- Carries a servo motor beside a ball screw axis and houses the belt drive between them. Datum: axis shaft centre in the mounting face; x toward the motor, z inward.
- Axis, x 0: collar 48 x 3 mm; four M5 threads on 46 x 36 mm, also turned by 90 degrees.
- Motor, x 96, sliding ±1.25 mm for belt tension: pilot 50 x 3 mm, four M4 screws on a 70 mm circle at 45 degrees, square nuts 7 x 3.2 mm.
- Two pulleys, 42 mm across, starting at z 8.5; their rear flanges must be set at z 38.5. Belt 25 mm wide, its back 19.4 mm off the centreline.
- Bearing bracket: seat at z 38.5, M6 thread at x 34.
- Cover: joint at z 36; M5 threads at x -8 and 28, y ±28, and at x 127, y 0.
- Belt pull 376 N between the shafts.
- Room 80 x 190 mm. 1,000 a year.

Everything here is located from one face, and 1,000 a year is too few for a casting die, so the base is milled from 6061-T6 bar in two set-ups and anodised.

The 48 mm bore centres it on the axis. Slanted slots, 5.5 mm wide, take the M5 pattern either way round, with 5 mm of floor under the screw heads. On the motor side, recess and screw slots are lengthened too, which gives the motor and its M4 screws 2.5 mm of travel.

Each square nut lies in an oblong pocket 7.2 mm wide. It can follow its screw but can't turn, and at least 0.8 mm of wall parts it from the belt.

A solid island, 46 x 20 mm, stands between the belt runs. Its top at z 38.5 is both the bracket's seat and the gauge for the rear flanges. The channels beside it are 10.3 mm wide: 0.9 mm clear of the belt's back, and wide enough for a 10 mm cutter. Width is 70 mm, which leaves 6.25 mm of wall outside the axis screw seats.

CAD program (FreeCAD, mm):

```python
"""Base."""

import math
import FreeCAD as App
import Part
from FreeCAD import Vector

WIDTH, HEIGHT = 70, 170.5
BASE_T = 36
CENTRES = 96
AXIS_TO_TOP, CROWN, CORNER_R = 34.5, 3.5, 1
SCALLOP_X, SCALLOP_R, SCALLOP_DEPTH = CENTRES / 2, 33, 3
EDGE, SMALL_EDGE = 0.5, 0.3
BOTTOM_X = HEIGHT - AXIS_TO_TOP
COLLAR_D, COLLAR_LEAD, RECESS_DEPTH, OPENING_D = 48, 0.8, 3.5, 42
AXIS_ALONG, AXIS_ACROSS = 36, 46
AXIS_SLOT_W = 5.5
AXIS_SEAT_Z, AXIS_SEAT_W = 5, 11.5
AXIS_SCREW_R = (AXIS_ALONG + AXIS_ACROSS) / 2 / math.sqrt(2)
AXIS_SLOT_RUN = (AXIS_ACROSS - AXIS_ALONG) / math.sqrt(2)
PILOT_D, PILOT_PLAY, MOTOR_CIRCLE, TRAVEL = 50, 0.1, 70, 2.5
MOTOR_OPENING_W = 43
MOTOR_SLOT_W = 4.5
MOTOR_HALF = MOTOR_CIRCLE / 2 / math.sqrt(2)
NUT_POCKET_L, NUT_POCKET_W, NUT_POCKET_DEPTH, NUT_WALL = 15.1, 7.2, 5, 0.8
NUT_SEAT_Z = BASE_T - NUT_POCKET_DEPTH
FLOOR_Z, MOTOR_FLOOR_Z = 8, 7
CHAMBER_D, CHANNELS_W = 46, 2 * (MOTOR_HALF - NUT_WALL) - NUT_POCKET_W
ISLAND_L, ISLAND_W, ISLAND_R = 46, 20, 4
COVER_SCREW_Y, COVER_SCREW_XS, COVER_END_SCREW_X = 28, (-8, 28), BOTTOM_X - 9
TAP_DEPTH, TAP_DRILL_DEPTH = 15, 18
BELT_W = 25
BELT_PLAY = 1
NOSE_Z = 8.5  # faces of sleeve and pulley behind the mounting face
RIM_T = 1
FLANGE_T = 1.5
TEETH_FROM = RIM_T + FLANGE_T
TEETH_TO = TEETH_FROM + BELT_W + BELT_PLAY
ISLAND_Z = NOSE_Z + TEETH_TO + FLANGE_T  # the reference face: the rear flanges are set flush with it
BRACKET_REACH = 34
MOTOR_SCREW_D = 4
COVER_SCREW, BRACKET_SCREW = (5, 0.8), (6, 1)  # diameter, pitch
MOTOR_SCREWS = [(CENTRES + i * MOTOR_HALF, j * MOTOR_HALF) for i in (-1, 1) for j in (-1, 1)]
COVER_SCREWS = [(x, j * COVER_SCREW_Y) for x in COVER_SCREW_XS for j in (-1, 1)] + [(COVER_END_SCREW_X, 0)]
ISLAND_HOLES = [(BRACKET_REACH, 0), (CENTRES - BRACKET_REACH, 0)]  # the second is for kits whose motor sleeve has a journal too

UP = Vector(0, 0, 1)


def housing():
    shoulder, half = CROWN - AXIS_TO_TOP, WIDTH / 2
    sides = Part.makePolygon([Vector(shoulder, -half, 0), Vector(BOTTOM_X, -half, 0),
                              Vector(BOTTOM_X, half, 0), Vector(shoulder, half, 0)])
    crown = Part.Arc(Vector(shoulder, half, 0), Vector(-AXIS_TO_TOP, 0, 0), Vector(shoulder, -half, 0)).toShape()
    block = Part.Face(Part.Wire(sides.Edges + [crown])).extrude(UP * BASE_T)
    block = block.makeFillet(CORNER_R, [e for e in block.Edges if e.BoundBox.ZLength > BASE_T / 2])
    return block.cut([Part.makeCylinder(SCALLOP_R, BASE_T, Vector(SCALLOP_X, j * (half - SCALLOP_DEPTH + SCALLOP_R), 0))
                      for j in (-1, 1)])


def rounded(corners, r):
    """Face within arcs of radius r, each given by its centre and its two angles, and the lines that join them."""
    arcs = [Part.ArcOfCircle(Part.Circle(Vector(x, y, 0), UP, r), math.radians(start), math.radians(end))
            for x, y, start, end in corners]
    lines = [Part.LineSegment(a.EndPoint, b.StartPoint) for a, b in zip(arcs, arcs[1:] + arcs[:1])]
    return Part.Face(Part.Wire([c.toShape() for pair in zip(arcs, lines) for c in pair]))


def rounded_rectangle(length, width, r):
    a, b = length / 2 - r, width / 2 - r
    return rounded([(a, b, 0, 90), (-a, b, 90, 180), (-a, -b, 180, 270), (a, -b, 270, 360)], r)


def slot(length, width):
    a = (length - width) / 2
    return rounded([(a, 0, -90, 90), (-a, 0, 90, 270)], width / 2)


def slots(places, length, width):
    """Oblongs along the belt."""
    return [slot(length, width).translated(Vector(x, y, 0)) for x, y in places]


def motor_room(width):
    return slots([(CENTRES, 0)], width + TRAVEL, width)


def motor_slots():
    return slots(MOTOR_SCREWS, MOTOR_SCREW_D + TRAVEL, MOTOR_SLOT_W)


def axis_slots(width):
    across = slot(AXIS_SLOT_RUN + width, width).rotated(Vector(), UP, 90).translated(Vector(AXIS_SCREW_R, 0, 0))
    return [across.rotated(Vector(), UP, angle) for angle in (45, 135, 225, 315)]


def head_bays():
    """Each reaches across the axis chamber to the heads of two axis screws"""
    bay = rounded_rectangle(2 * AXIS_SCREW_R + AXIS_SEAT_W, AXIS_SLOT_RUN + AXIS_SEAT_W, AXIS_SEAT_W / 2)
    return [bay.rotated(Vector(), UP, angle) for angle in (45, -45)]


def island():
    """It parts the belt channels, stands proud of the joint face and carries the bracket"""
    return rounded_rectangle(ISLAND_L, ISLAND_W, ISLAND_R).translated(Vector(CENTRES / 2, 0, 0))


def nut_pockets():
    return slots(MOTOR_SCREWS, NUT_POCKET_L, NUT_POCKET_W)


def prisms(faces, z, height):
    return [f.translated(UP * z).extrude(UP * height) for f in faces]


def mouth(part, z, x):
    """The edges of the opening about (x, 0) in the flat face at height z."""
    wires = [w for f in part.Faces if f.BoundBox.ZLength < 1e-3 and abs(f.CenterOfMass.z - z) < 1e-3
             for w in f.Wires if not w.isSame(f.OuterWire)]
    return min(wires, key=lambda w: (w.BoundBox.Center - Vector(x, 0, z)).Length).Edges


base = housing()
base = base.makeChamfer(EDGE, [e for e in base.Edges if e.BoundBox.ZLength < 1e-3])
base = base.fuse(island().extrude(UP * ISLAND_Z)).removeSplitter()

# stepped openings for axis and motor
base = base.cut([Part.makeCylinder(COLLAR_D / 2, RECESS_DEPTH)] + prisms(motor_room(PILOT_D + PILOT_PLAY), 0, RECESS_DEPTH))
base = base.cut([Part.makeCylinder(OPENING_D / 2, FLOOR_Z)] + prisms(motor_room(MOTOR_OPENING_W), 0, FLOOR_Z))
base = base.removeSplitter()
base = base.makeChamfer(COLLAR_LEAD, mouth(base, 0, 0))
base = base.makeChamfer(SMALL_EDGE, mouth(base, 0, CENTRES) + mouth(base, RECESS_DEPTH, 0) + mouth(base, RECESS_DEPTH, CENTRES))

# screw slots
base = base.cut(prisms(axis_slots(AXIS_SLOT_W) + motor_slots(), 0, BASE_T))

# axis chamber, and belt channels round the island
chamber = Part.makeCylinder(CHAMBER_D / 2, BASE_T, Vector(0, 0, FLOOR_Z))
channels = Part.makeBox(CENTRES, CHANNELS_W, BASE_T, Vector(0, -CHANNELS_W / 2, FLOOR_Z))
chamber = chamber.multiFuse(prisms(head_bays(), FLOOR_Z, BASE_T) + [channels])
base = base.cut(chamber.cut(island().extrude(UP * (FLOOR_Z + BASE_T + 1))))

# seats of the axis screws, motor chamber and nut pockets
for room, floor, top in ((axis_slots(AXIS_SEAT_W), AXIS_SEAT_Z, FLOOR_Z), (motor_room(CHAMBER_D), MOTOR_FLOOR_Z, BASE_T),
                         (nut_pockets(), NUT_SEAT_Z, BASE_T)):
    base = base.cut(prisms(room, floor, top - floor))

# tapped holes for cover and bracket
for places, z, (d, pitch) in ((COVER_SCREWS, BASE_T, COVER_SCREW), (ISLAND_HOLES, ISLAND_Z, BRACKET_SCREW)):
    for x, y in places:
        base = base.cut(Part.makeCylinder(d / 2, TAP_DEPTH, Vector(x, y, z), -UP))
        base = base.cut(Part.makeCylinder((d - pitch) / 2, TAP_DRILL_DEPTH, Vector(x, y, z), -UP))

result = base.removeSplitter()
Part.show(result)
```
